Job: set how far a resolver's rotor is pushed onto the tail of a motor shaft. Distances run rearward from the motor's mounting face.
- Front stop: a bearing's inner ring, 10 mm bore and 15.1 mm outside, with 0.3 mm chamfers, which ends at 113.6 mm.
- The resolver rotor, 9.52 mm bore and 20 mm outside, must start at 117.5 mm.
- The shaft between them is 9.5 mm.
- A sprung tolerance ring, 9.56 mm across when free, is already on the shaft behind this place, so the part has to pass over it.
- A fixed wall round it has a 21 mm hole.
- Push when the rotor is pressed on: up to 500 N. No torque.
- One per motor, 10,000 a year.

The tolerance ring settles the bore. It stands 9.56 mm across, so a spacer fitted closely to the 9.5 mm shaft would catch on its waves. At 9.7 mm it slips over them and still sits well enough on the shaft, as only its end faces matter.

The length is 117.5 − 113.6 = 3.9 mm. The outside is 13 mm: that stays on the bearing's inner ring, 15.1 mm across, and clear of everything that stands still.

After 0.3 mm chamfers each face has about 37 mm². The bearing ring's own chamfer starts the contact there at 10.6 mm across, which leaves 32.5 mm², so 500 N presses at about 15 MPa. Aluminium carries that easily, and 6061-T6 is quickly turned and parted off from bar. Both ends are alike, so it can go on either way round.

The model, in FreeCAD:

```python
"""Resolver spacer, drawn rearward from its front end at z = 0, which sits 113.6 mm behind the motor's mounting face."""

import FreeCAD as App
import Part
from FreeCAD import Vector

REAR_BEARING, REAR_BEARING_Z = (10, 26, 8, 15.1), 105.6
REAR_BEARING_END = REAR_BEARING_Z + REAR_BEARING[2]
TAIL_D = 9.5
RESOLVER_Z = 117
RESOLVER_INSET = 0.5
RESOLVER_SPACER_D = 13


def half_section(points):
    """The outline (radius, z) of a round feature."""
    corners = [Vector(r, 0, z) for r, z in points]
    return Part.Face(Part.makePolygon(corners + corners[:1]))


def ring_section(bore, outside, start, end, edge):
    a, b = bore / 2, outside / 2
    return half_section([(a + edge, start), (b - edge, start), (b, start + edge), (b, end - edge), (b - edge, end), (a + edge, end), (a, end - edge), (a, start + edge)])


def plain_ring(bore, outside, length, edge):
    return ring_section(bore, outside, 0, length, edge).revolve(Vector(0, 0, 0), Vector(0, 0, 1), 360)


RESOLVER_SPACER = (TAIL_D + 0.2, RESOLVER_SPACER_D, RESOLVER_Z + RESOLVER_INSET - REAR_BEARING_END, 0.3)  # its bore passes over the tolerance ring

result = plain_ring(*RESOLVER_SPACER)
Part.show(result)
```
